The closing disc of a 4 inch butterfly valve turns 90° in a rubber seat, wet all the time, in water up to 105 °C.

From the disc's centre, in mm: the seat's bore is 102.6, and the rubber behind it is 5 thick; aim for 0.5 to 1 squeeze on the radius. Where the stem passes, the seat has two flats, 98.4 apart and 30 wide, which must seal on the disc with about 1 squeeze each. The stem is 17.95 and runs right through. A 6 x 26 dowel, pressed in from the back 34 above centre, joins the two; it must slip in the stem and hold in the disc. When open, the disc must clear a pipe of 97 bore that starts 26 from the stem's axis.

Shut, it carries 13.8 bar; turning takes up to 51 N m.

Aluminium bronze needs no coating in water, so nothing can wear off where the rim rubs. Investment casting gives the crowned plate, hub and rounded rim edges; the rim, hub ends and holes are then cut.

The rim is turned to a sphere of 104 mm, which squeezes the rubber by 0.7 mm. Its edges are rounded to 1.5 mm so that they don't cut the seat. At 26 mm from the axis the sphere is 90 mm across, clear of the 97 mm pipe.

The plate is 11 mm thick at the middle, where bending is greatest, and 4 mm at the rim. A 28 mm hub leaves 5 mm round the 18 mm stem bore and blends into the plate with 8 mm radii. Its ends are 100.4 mm apart, for 1 mm squeeze each.

The dowel hole is reamed to 5.97 mm for a press fit. It is 26.5 mm deep and stops 1.5 mm short of the front, so water can't pass along it. A raised frame on the front takes markings.

CAD program (CadQuery, mm):

```python
"""Disc."""

import math
import cadquery as cq

BUSH_BORE = 18
DISC_D, DISC_RIM, DISC_EDGE, DISC_T, DISC_HIGH, HUB_D, HUB_BLEND = 104, 4, 1.5, 11, 100.4, 28, 8
PANEL_X, PANEL_W, PANEL_H, PANEL_RIB, PANEL_RISE = -30, 9, 28, 1.3, 0.7
PIN_D = 6
PIN_Z = 34
PIN_DEPTH = 26.5
PIN_TIGHT = PIN_D - 0.03
WALL = 3


def rim(edge):
    """Whether an edge runs round the rim, on either side of the disc."""
    middle = edge.positionAt(0.5)
    return abs(middle.Length - DISC_D / 2) < 0.01 and abs(middle.y) > DISC_RIM / 4


def lens(rise=0.0):
    """The disc's crowned plate, run on past its rim."""
    crown = (DISC_T - DISC_RIM) / 2
    radius, r = ((DISC_D / 2) ** 2 + crown**2) / (2 * crown), DISC_D / 2 + WALL
    middle = DISC_T / 2 + rise
    edge = middle - radius + math.sqrt(radius**2 - r**2)
    halfway = middle - radius + math.sqrt(radius**2 - (r / 2) ** 2)
    return (
        cq.Workplane("XY")
        .moveTo(0, middle)
        .threePointArc((r / 2, halfway), (r, edge))
        .lineTo(r, -edge)
        .threePointArc((r / 2, -halfway), (0, -middle))
        .close()
        .revolve(360, (0, 0, 0), (0, 1, 0))
    )


def disc_form():
    """Plate and hub, blended and run on past the rim."""
    return (
        lens()
        .union(cq.Workplane("XY").cylinder(DISC_D + HUB_D, HUB_D / 2))
        .edges()
        .filter(lambda e: e.geomType() == "BSPLINE" and e.Length() > HUB_D)
        .fillet(HUB_BLEND)
    )


def disc_blank():
    """Plate, hub and marking panel inside the sphere that the rim is turned to; both edges of the rim are round."""
    panel = (
        cq.Workplane("XZ")
        .center(PANEL_X, 0)
        .rect(PANEL_W, PANEL_H)
        .rect(PANEL_W - 2 * PANEL_RIB, PANEL_H - 2 * PANEL_RIB)
        .extrude(DISC_T)
        .intersect(lens(PANEL_RISE))
    )
    return (
        disc_form()
        .intersect(cq.Workplane("XY").sphere(DISC_D / 2))
        .edges()
        .filter(rim)
        .fillet(DISC_EDGE)
        .union(panel)
        .intersect(cq.Workplane("XY").box(2 * DISC_D, 2 * DISC_D, DISC_HIGH))
    )


bore = cq.Workplane("XY").circle(BUSH_BORE / 2).extrude(DISC_D, both=True)
pin_hole = cq.Workplane("XZ", origin=(0, HUB_D / 2, PIN_Z)).circle(PIN_TIGHT / 2).extrude(PIN_DEPTH)

result = disc_blank().cut(bore).cut(pin_hole)
```
